- Fixed axle on which the front wheel of a rubber track turns.
- Datum: the wheel's middle plane.
- Two 6202 bearings (15 × 35 × 11) sit in the wheel. Their inner faces lie 20 mm each side of the datum, and the inner rings measure 21.4 mm outside. The wheel's bore between them is 21 mm.
- A steel fork holds the axle. Its cheeks are 4 mm thick and 89 mm apart inside, and slide against the 4 mm walls of a channel with 0.5 mm of play a side.
- M8 × 20 flange bolts come in from outside through wall and cheek, one at each end, and must clamp everything once the track is tensioned.
- Load: 2.5 kN radial, from belt pull in reverse and the machine's weight.
- Mud and water.
- 400 a year.

The load is shared by two bearings, whose centres lie 19 mm inside the fork's cheeks. Each takes 1,250 N, so the axle bends with 1,250 × 19 = 23.8 N·m. The bearing bore fixes the diameter at 15 mm, and the end threads hollow it out there. That leaves about 75 MPa, which C45 carries easily.

I turn it from bar, with the same work at both ends, and zinc plate it.

A 19 mm collar, 40 mm long, stands between the bearings and sets their spacing. It is smaller than the 21.4 mm inner rings, so it never touches the seals, and it clears the wheel's bore by 1 mm all round.

The length is 89 mm, the full gap in the fork, so the bolts clamp cheek against axle and don't bend the fork. About 8.5 mm of each bolt is used up in wall, play and cheek, which leaves 11.5 mm in the thread. I tap 18 mm deep so that the bolt never bottoms.

The part in build123d (millimetres):

```python
"""Idler axle."""

import math
from build123d import *

PITCH = {3: 0.5, 4: 0.7, 5: 0.8, 6: 1, 8: 1.25, 10: 1.5, 12: 1.75, 16: 2}
IDLER_D = 156
ROLLER_D = 64
FRAME_HALF = 49
FORK_PLAY, AXLE_PLAY = 0.5, 0.3  # a side in the channel, for its bends and its coat
FORK_T = 4
FORK_HALF = FRAME_HALF - FORK_PLAY
WHEELS = {  # diameter, half width, place of a bearing's outer face, diameters of the waist under the horns and of the recess
    "Roller": (ROLLER_D, 38, 38, 26, 0),
    "Idler": (IDLER_D, 43, 31, 50, 136),
}
AXLE_HALVES = {"Roller": FRAME_HALF - AXLE_PLAY, "Idler": FORK_HALF - FORK_T}
WHEEL_BEARING_W = 11
AXLE_D, AXLE_COLLAR = 15, 19


def flat(corners, plane=Plane.XY):
    """A sketch through corners (x, y); a third number rounds that corner."""
    with BuildSketch() as sketch:
        Polygon(*[c[:2] for c in corners], align=None)
        for x, y, r in (c for c in corners if len(c) > 2):
            fillet(sketch.vertices().sort_by_distance((x, y, 0))[0], r)
    face = sketch.sketch.face()
    return plane * (face if face.normal_at().Z > 0 else -face)


def chamfered(corners):
    """The corners (r, z) of a turned outline; a third number breaks that corner."""
    points = []
    for before, corner, after in zip(corners[-1:] + corners, corners, corners[1:] + corners[:1]):
        if len(corner) == 2:
            points.append(corner)
            continue
        for other in (before, after):
            t = corner[2] / math.dist(corner[:2], other[:2])
            points.append(tuple(round(corner[i] + (other[i] - corner[i]) * t, 3) for i in (0, 1)))
    return points


def half_section(corners):
    return flat(chamfered(corners), Plane.XZ)


def tap_drill(d):
    return round(d - PITCH[d] + 0.01, 1)


def tapped(points, d, depth, plane, up=False):
    """Blind threads that go in from the plane, each with its pilot hole three pitches deeper, and the drill's point."""
    r, deep = tap_drill(d) / 2, depth + 3 * PITCH[d]
    outline = [(0, 0), (d / 2, 0), (d / 2, depth), (r, depth), (r, deep), (0, deep + r * math.tan(math.radians(31)))]
    hole = Solid.revolve(flat([(x, z if up else -z) for x, z in outline], Plane.XZ), 360, Axis.Z)
    return [plane.location * Pos(*p) * hole for p in points]


CUT = Mode.SUBTRACT


def both_halves(upper):
    return upper + [(c[0], -c[1], *c[2:]) for c in upper[::-1]]


def bearing_shoulder(name):
    return WHEELS[name][2] - WHEEL_BEARING_W


AXLE_THREAD = 18


def axle_outline(name):
    half, shoulder = AXLE_HALVES[name], bearing_shoulder(name)
    return both_halves([(0, half), (AXLE_D / 2, half, 0.7), (AXLE_D / 2, shoulder), (AXLE_COLLAR / 2, shoulder, 0.3)])


name = "Idler"

with BuildPart() as part:
    revolve(half_section(axle_outline(name)), Axis.Z)
    for way in (1, -1):
        add(tapped([(0, 0)], 8, AXLE_THREAD, Plane((0, 0, way * AXLE_HALVES[name]), z_dir=(0, 0, way))), mode=CUT)

result = part.part
```
